Two cable drums turn on one axle in a robot hand's drive, and a slack 0.76 mm cable must neither swell off its drum nor cross its own turns. The cable lies at 4.5 mm radius. From the middle between the drums, each one's turns fill 0.6 to 3.3 mm, between an inner flange of 9.9 mm and an outer shoulder of 11.5 mm. The bracket has a flat rib, 5 mm wide, 6.2 mm from the axle's centre, which can keep the part from turning. In four drives the cables leave on the side away from the rib, parallel to it or up to 12° toward it, 2.5 to 2.9 mm from the middle. In the fifth drive they leave 120° further round. The drums are pushed in from both ends with their cables already wound. Only slack cable touches the part. The hand's output calls for 750 a year.

One sleeve round both drums does the job. Its 10.3 mm bore lies 0.27 mm over the wound cable, less than a cable's thickness, so no turn can climb over another. The 9.9 mm flanges still pass through it.

The outside is a hexagon, 12.2 mm across flats. One flat lies 0.1 mm from the rib and stops rotation. Since it also fits after a turn of 120°, the same part serves all five drives. The thinnest wall is 0.95 mm.

At 6.3 mm long it has 0.15 mm of play to each 11.5 mm shoulder, and the shoulders keep it in place. Each cable leaves by a window cut 1.25 mm deep from its own end, so a wound drum can slide in with its cable hanging out. A 3.8 mm web stays between the windows. Acetal slides well on cable and brass, and is milled from both ends.

The part in FreeCAD (millimetres):

```python
"""Drum guard. About the capstans' axis, along Z. Each tendon leaves by a window that is open to its own end."""

import math
import FreeCAD as App
import Part
from FreeCAD import Vector

GUARD_HEX = 12.2
GUARD_BORE = 10.3
GUARD_L = 6.3
GUARD_WEB = 3.8
GUARD_WINDOW = (0.8, 8, -8, -2.3)


def box(u0, u1, v0, v1, z0, z1):
    return Part.makeBox(u1 - u0, v1 - v0, z1 - z0, Vector(u0, v0, z0))


radius = GUARD_HEX / 2 / math.cos(math.pi / 6)
corners = [
    Vector(radius * math.cos(k * math.pi / 3), radius * math.sin(k * math.pi / 3), -GUARD_L / 2)
    for k in range(6)
]
guard = Part.Face(Part.makePolygon(corners + corners[:1])).extrude(Vector(0, 0, GUARD_L))
guard = guard.cut(Part.makeCylinder(GUARD_BORE / 2, GUARD_L + 2, Vector(0, 0, -GUARD_L / 2 - 1)))
for side in (-1, 1):
    z0, z1 = sorted((side * GUARD_WEB / 2, side * (GUARD_WEB / 2 + GUARD_L)))
    guard = guard.cut(box(*GUARD_WINDOW, z0, z1))

result = guard
Part.show(result)
```
